- What it does: hangs the left elbow from the shoulder's roll servo, in a small humanoid robot that often falls.
- Datum: the roll axis, along y; x outward, y back, z up, arm hanging, in mm.
- Roll horn: face at y -22.5, eight M2 holes evenly on a 15 circle, hub 9.5 across and 1.5 high. It is in place before the arm, which comes on from below and outside.
- At the back, a 9.9 pin goes in last and bears from y 22.5 to 24.3, where its 12.5 flange begins.
- Elbow bracket: flat top at z -56, with tapped M2 holes at x 2 and 17, y ±10.
- The shoulder and its soft cover reach 51 from the axis, between y ±22.5. The arm swings out by 100°.
- The elbow servo's lead, with a plug of 7.6 x 2.4, passes to the back of the shoulder.
- Load: 0.9 N m at stall. 100 a year.

The arm has to straddle the shoulder, so it is a U: 1.5 mm aluminium, laser cut and bent, with cheeks 45 mm apart. Its web lies on the elbow bracket, and its upper face is 54.5 mm from the axis, 3.5 mm beyond the shoulder's sweep.

The front cheek ends in a fork that opens up and inward, so the arm slides onto the horn along the free path. Five screws hold it. The rear cheek has a 10 mm hole for the pin.

The cheeks are 30 mm wide at the web, which takes in all four elbow screws. Just below the horn the front one is about 21 mm wide, and stall bends it to 900 / (1.5 x 21² / 6) = 8 MPa. The web works harder: the pin at the back takes no torque, so stall twists the web toward the front cheek, to 3 x 900 / (30 x 1.5²) = 40 MPa in shear. The sheet, 5052-H32, yields in shear at about 90.

A slot of 13 x 6.5 mm in the rear cheek lets the lead through with its plug on. Two 1.8 mm holes higher up allow it to be tied with 1 mm lacing cord; a 2.5 mm cable tie doesn't pass them. Both bends are interrupted by an 11 mm gap.

CAD program (CadQuery, mm):

```python
"""Upper arm left."""

import math
import cadquery as cq

SHEET = 1.5
SETBACK = 2 * SHEET
PIP_IN = 2.5  # relief holes, from the ends of a bend
M2_CLEAR = 2.2
SPAN = 45  # between the cheeks
CHEEK = SPAN / 2
HORN_CIRCLE = 7.5
FORK_THROAT, FORK_LOBE = 5.1, 2.4
IDLER_HOLE = 10
IDLER_END = 8.5
UPPER_ARM, ARM_EDGES, ARM_SHOULDER, ARM_WEB_UP = 69, (-5.5, 24.5), 26, 13
ARM_SCREWS = [(x, y) for x in (2, 17) for y in (-10, 10)]
ARM_LEAD_SLOT, ARM_TIE_HOLES = ((13, -45), 13, 6.5), (1.8, [(7, -13.5), (8, -10.3)])


def across(y):
    """Workplane in x and z; it extrudes toward -y."""
    return cq.Workplane("XZ", origin=(0, y, 0))


def polar(radius, angle):
    return radius * math.cos(math.radians(angle)), radius * math.sin(math.radians(angle))


def turned(points, angle):
    c, s = polar(1, angle)
    return [(p[0] * c - p[1] * s, p[0] * s + p[1] * c, *p[2:]) for p in points]


def outline(plane, points):
    """A closed wire through the points, from a sharp corner; a third number rounds that corner."""
    spots = [cq.Vector(p[0], p[1]) for p in points]
    last = spots[0]
    wire = plane.moveTo(last.x, last.y)
    for k in range(1, len(points)):
        here = spots[k]
        if len(points[k]) == 2:
            if (here - last).Length > 1e-6:
                wire = wire.lineTo(here.x, here.y)
            last = here
            continue
        radius = points[k][2]
        back = (spots[k - 1] - here).normalized()
        on = (spots[(k + 1) % len(spots)] - here).normalized()
        half = back.getAngle(on) / 2
        reach, rise = radius / math.tan(half), radius / math.sin(half) - radius
        start, end = here + back * reach, here + on * reach
        middle = here + (back + on).normalized() * rise
        if (start - last).Length > 1e-6:
            wire = wire.lineTo(start.x, start.y)
        wire = wire.threePointArc((middle.x, middle.y), (end.x, end.y))
        last = end
    return wire.close()


def fork(angle):
    """Outline of the open end that slides onto a horn; the bracket lies toward angle. It starts on the clockwise side."""
    wide, lobe, throat = HORN_CIRCLE + FORK_LOBE, FORK_LOBE, FORK_THROAT
    half = [(0, -wide), (-lobe, -wide, lobe), (-lobe, -throat, lobe), (throat, -throat, throat)]
    return turned(half + [(p[0], -p[1], *p[2:]) for p in reversed(half)], angle)


def fork_holes(angle):
    return [polar(HORN_CIRCLE, angle + 45 * k) for k in range(-2, 3)]


def round_end(radius, start, end):
    """Outline round the origin, anticlockwise from one angle to the other."""
    steps = math.ceil((end - start) / 90)
    step = (end - start) / steps
    turns = [(*polar(radius / math.cos(math.radians(step / 2)), start + step * (k + 0.5)), radius) for k in range(steps)]
    return [polar(radius, start), *turns, polar(radius, end)]


def bend(start, end, y, z, gap):
    """The quarter bend along x, round an axis at y and z, between the web and the +y cheek.
    gap: width of the slot in its middle; a relief hole sits near each end."""
    body = (
        cq.Workplane("YZ", origin=(start, y, z))
        .moveTo(0, -SETBACK)
        .threePointArc(polar(SETBACK, -45), (SETBACK, 0))
        .lineTo(SHEET, 0)
        .threePointArc(polar(SHEET, -45), (0, -SHEET))
        .close()
        .extrude(end - start)
    )
    body = body.cut(cq.Workplane("XY").box(gap, 4 * SETBACK, 4 * SETBACK).translate(((start + end) / 2, y, z)))
    out, down = polar(0.7 * SHEET, -45)
    for x in (start + PIP_IN, end - PIP_IN):
        pip = cq.Solid.makeCone(
            0.35 * SHEET, 0.7 * SHEET, 1.6 * SHEET, cq.Vector(x, y + out, z + down), cq.Vector(0, 1, -1)
        )
        body = body.cut(cq.Workplane(obj=pip))
    return body


def make_upper_arm_left():
    """Its origin is the shoulder's roll axis."""
    inner, outer = ARM_EDGES
    web = ARM_WEB_UP - UPPER_ARM
    flank = [(inner, web + SETBACK), (outer, web + SETBACK), (outer, -ARM_SHOULDER, 6)]

    horn_cheek = (
        outline(across(-CHEEK), flank + fork(-45)[::-1] + [(inner, -8.5, 2)])
        .pushPoints(fork_holes(-45))
        .circle(M2_CLEAR / 2)
        .extrude(SHEET)
    )

    slot_centre, slot_length, slot_width = ARM_LEAD_SLOT
    tie_diameter, tie_spots = ARM_TIE_HOLES
    idler_cheek = (
        outline(across(CHEEK + SHEET), flank + round_end(IDLER_END, 28, 205) + [(inner, -9, 5)])
        .pushPoints([(0, 0)])
        .circle(IDLER_HOLE / 2)
        .pushPoints([slot_centre])
        .slot2D(slot_length, slot_width)
        .pushPoints(tie_spots)
        .circle(tie_diameter / 2)
        .extrude(SHEET)
    )

    floor = (
        cq.Workplane("XY", origin=(0, 0, web))
        .pushPoints([((inner + outer) / 2, 0)])
        .rect(outer - inner, SPAN - 2 * SHEET)
        .pushPoints(ARM_SCREWS)
        .circle(M2_CLEAR / 2)
        .extrude(SHEET)
    )

    side = bend(inner, outer, CHEEK + SHEET - SETBACK, web + SETBACK, gap=11)
    return floor.union(side).union(side.mirror("XZ")).union(horn_cheek).union(idler_cheek)


result = make_upper_arm_left()
```
